This piece holds the left gear motor of a small robot car under its deck. Datum: on the axle, mid-gearbox; x outboard, y rearward, z up, mm.
- Gearbox: 18.8 wide, 22.4 high, y −11.2 to 25.8. Nose lug 5 long, 2.8 thick, 5 high. Shaft 5.4, out of both sides. Outboard peg 4 across, 1.5 long, at y 11.25. Cross holes 3.1 at y 20.3, z ±8.75.
- Motor behind it: 15 wide, 20 high, 18.8 wide over its strap, ending at y 53.8; fuse underneath, 5.4 x 13.5 x 2.4, from y 37.2. It can reach 87 °C when stalled.
- Two 1.3 leads and a capacitor, out to x −12, stand inboard of the motor behind y 45; the leads need relief from pulling.
- Deck underside at z 11.7: M3 holes at (7.5, −20), (18, 42); blind holes, 2.8 across and 1.6 deep, at (−7, −12.9), (12, 42).
- Wheel hub from x 12.5, tyre from 16.8, radius 32.5.
- 17 N upward at x 30; 0.078 N m stall torque.
- 200 a year; no moulds.

The 17 N at the wheel pulls about 54 N from the two deck screws together, little for M3. Room and assembly shape this piece more.

It is a trough, open to the deck, printed in PETG on its floor with supports under the two lugs. The motor drops in from above, so the slots for shaft, peg and nose lug all open upward. The bed is 19.1 mm wide in a 24 mm body. That leaves 2.45 mm walls, and 0.5 mm to the wheel hub.

Two M3 bolts cross the gearbox into nuts gripped in a pad on the inboard wall, clear of the wheel. Two small pegs on top locate the trough before its deck screws go in.

The floor is open 12 mm wide under the fuse, and the inboard wall stops at y 42 to let the leads out. A slotted fin there takes their tie. About 2 mm separates the hot can from the outboard wall.

The part in FreeCAD (millimetres):

```python
"""Left housing. A trough for the gear motor, open to the deck. Origin: on the axle, in the middle of the gearbox."""

import math

import FreeCAD as App
import Part
from FreeCAD import Vector

M3_CLEAR = 3.4
TRAP, TRAP_DEEP = (5.7, 5.4), 2  # hexagon pockets that the nuts are pressed into: flats at the mouth and at the floor
LEAD_IN = 0.4
JUMPER_D = 1.3
TIE_SLOT = (3, 1.6)
TYRE_D = 65
AXLE_Z = TYRE_D / 2
MOTOR_X = 59
CASE_W = 18.8
CASE_H = 22.4
CASE_NOSE = -CASE_H / 2
LUG_L = 5
LUG_H = 5
LUG_T = 2.8
BOLT_Y = 20.3
BOLT_PITCH = 17.5
SHAFT_D = 5.4
PEG_D = 4
MODULE = 0.5
SMALL_Z = 15
LARGE_Z = 30
PIN_Y = MODULE * (SMALL_Z + LARGE_Z) / 2
DECK_Z = AXLE_Z + CASE_H / 2 + 0.5
EAR_AT, EAR_R, NOSE_AT = (77, 42), 4.5, (66.5, -20)
EAR_T = 5  # lugs of all that hangs under the deck
PILOT_D = 2.4
PILOT_H = 1.2
HOUSING_W, HOUSING_FRONT, HOUSING_REAR, HOUSING_FLOOR, HOUSING_PLAY = 24, -14.4, 55, 2, 0.15
HOUSING_PILOTS = [(-7, -12.9), (12, EAR_AT[1])]
HOUSING_OPEN = 42  # the inner wall ends here, for the motor's leads
FUSE_GAP, FUSE_GAP_Y = 12, 36  # the floor is open under the motor's fuse (width, front end)
NUT_PAD_W, NUT_GAP = 11, 4.4  # pad on the inner wall for the nuts of the motor's bolts, and the gap over the upper one
ANCHOR, ANCHOR_TIE = (10, 2.4, 5), 6.5  # fin that the motor's leads are tied to (length, thickness, top above the axle)


def row(count, pitch):
    """Places of a centred row."""
    return [(k - (count - 1) / 2) * pitch for k in range(count)]


def across(x):
    """The plane square to the axle at x; its own x is the product's y."""
    return App.Placement(Vector(x, 0, 0), App.Rotation(Vector(1, 1, 1), 120))


def slot(start, end, width, depth):
    """A round-ended bar between two arc centres, extruded by the vector depth."""
    r = width / 2
    u = (end - start).normalize()
    side = Vector(depth).normalize().cross(u) * r
    tip = u * r
    wire = Part.Wire([
        Part.Arc(end - side, end + tip, end + side).toShape(),
        Part.LineSegment(end + side, start + side).toShape(),
        Part.Arc(start + side, start - tip, start - side).toShape(),
        Part.LineSegment(start - side, end - side).toShape(),
    ])
    return Part.Face(wire).extrude(depth)


def nut_trap():
    """A pocket that grips a lock nut and keeps it from turning. Origin: on its floor; it opens toward -z."""
    wires = []
    for z, flats in zip((-TRAP_DEEP, 0), TRAP):
        r = flats / 2 / math.cos(math.pi / 6)
        points = [Vector(r * math.cos(k * math.pi / 3), r * math.sin(k * math.pi / 3), z) for k in range(6)]
        wires.append(Part.makePolygon(points + points[:1]))
    return Part.makeLoft(wires, True)


top, floor, half = DECK_Z - AXLE_Z, -CASE_H / 2 - 0.1, HOUSING_W / 2
bottom = floor - HOUSING_FLOOR
nose, ear = (NOSE_AT[0] - MOTOR_X, NOSE_AT[1]), (EAR_AT[0] - MOTOR_X, EAR_AT[1])
trap, bolts = nut_trap(), [(BOLT_Y, z) for z in row(2, BOLT_PITCH)]

housing = Part.makeBox(HOUSING_W, HOUSING_REAR - HOUSING_FRONT, top - bottom, Vector(-half, HOUSING_FRONT, bottom))
housing = housing.makeFillet(0.5, [e for e in housing.Edges if abs(e.CenterOfMass.z - (top + bottom) / 2) < 0.01])
housing = housing.makeChamfer(LEAD_IN, [e for e in housing.Edges if abs(e.CenterOfMass.z - bottom) < 0.01])
ear_z = top - EAR_T
housing = housing.fuse([
    slot(Vector(nose[0], nose[1], ear_z), Vector(nose[0], nose[1] + 2 * EAR_R, ear_z), 2 * EAR_R, Vector(0, 0, EAR_T)),
    slot(Vector(ear[0], ear[1], ear_z), Vector(ear[0] - 2 * EAR_R, ear[1], ear_z), 2 * EAR_R, Vector(0, 0, EAR_T)),
]).removeSplitter()

# Bed for the gearbox, with a lead-in
bed_half = CASE_W / 2 + HOUSING_PLAY
housing = housing.cut(Part.makeBox(2 * bed_half, 2 * HOUSING_REAR, 2 * CASE_H,
                                   Vector(-bed_half, CASE_NOSE - 2 * HOUSING_PLAY, floor)))
housing = housing.makeChamfer(LEAD_IN, [
    e for e in housing.Edges
    if abs(e.CenterOfMass.z - top) < 0.01 and abs(abs(e.CenterOfMass.x) - bed_half) < 0.01
])

# Room for the motor's fuse and its leads
housing = housing.cut(Part.makeBox(FUSE_GAP, HOUSING_REAR, HOUSING_FLOOR, Vector(-FUSE_GAP / 2, FUSE_GAP_Y, bottom)))
housing = housing.cut(Part.makeBox(HOUSING_W, HOUSING_REAR, 2 * CASE_H, Vector(-HOUSING_W, HOUSING_OPEN, bottom)))

# Fin for the tie round the motor's leads
fin_y = HOUSING_OPEN - ANCHOR[1]
fin = Part.makeBox(ANCHOR[0] + LEAD_IN, ANCHOR[1], ANCHOR[2] - bottom, Vector(-half - ANCHOR[0], fin_y, bottom))
for z in row(2, 2 * JUMPER_D + TIE_SLOT[1]):
    corner = Vector(-half - ANCHOR_TIE - TIE_SLOT[0] / 2, fin_y, z - TIE_SLOT[1] / 2)
    fin = fin.cut(Part.makeBox(TIE_SLOT[0], ANCHOR[1], TIE_SLOT[1], corner))
housing = housing.fuse(fin).removeSplitter()

# Slots, open upward, for the nose lug, the shaft and the gearbox's peg
lug_w = LUG_T + 1.2
housing = housing.cut(Part.makeBox(lug_w, LUG_L, CASE_H, Vector(-lug_w / 2, HOUSING_FRONT, -LUG_H / 2 - 0.3)))
housing = housing.cut(slot(Vector(-half, 0, 0), Vector(-half, 0, 2 * top), SHAFT_D + 1.2, Vector(HOUSING_W, 0, 0)))
housing = housing.cut(slot(Vector(0, PIN_Y, 0), Vector(0, PIN_Y, 2 * top), PEG_D + 0.4, Vector(half, 0, 0)))

# Pad whose pockets hold the nuts of the motor's bolts with a flat up, clear of the deck
pad = Part.makeBox(TRAP_DEEP + LEAD_IN, NUT_PAD_W, top - bottom,
                   Vector(-half - TRAP_DEEP, BOLT_Y - NUT_PAD_W / 2, bottom))
housing = housing.fuse(pad).removeSplitter()
for y, z in bolts:
    place = across(-half) * App.Placement(Vector(y, z, 0), App.Rotation())
    housing = housing.cut(trap.transformed(place.toMatrix()))
housing = housing.cut(Part.makeBox(TRAP_DEEP, NUT_GAP, top,
                                   Vector(-half - TRAP_DEEP, bolts[1][0] - NUT_GAP / 2, bolts[1][1])))

for y, z in bolts:
    housing = housing.cut(Part.makeCylinder(M3_CLEAR / 2, HOUSING_W, Vector(-half, y, z), Vector(1, 0, 0)))
for x, y in (nose, ear):
    housing = housing.cut(Part.makeCylinder(M3_CLEAR / 2, EAR_T, Vector(x, y, ear_z)))
    housing = housing.cut(trap.translated(Vector(x, y, ear_z + TRAP_DEEP)))
for x, y in HOUSING_PILOTS:
    housing = housing.fuse(Part.makeCylinder(PILOT_D / 2, PILOT_H, Vector(x, y, top)))
housing = housing.removeSplitter()
housing = housing.makeChamfer(LEAD_IN, [e for e in housing.Edges if abs(e.CenterOfMass.z - top - PILOT_H) < 0.01])

result = housing
Part.show(result)
```
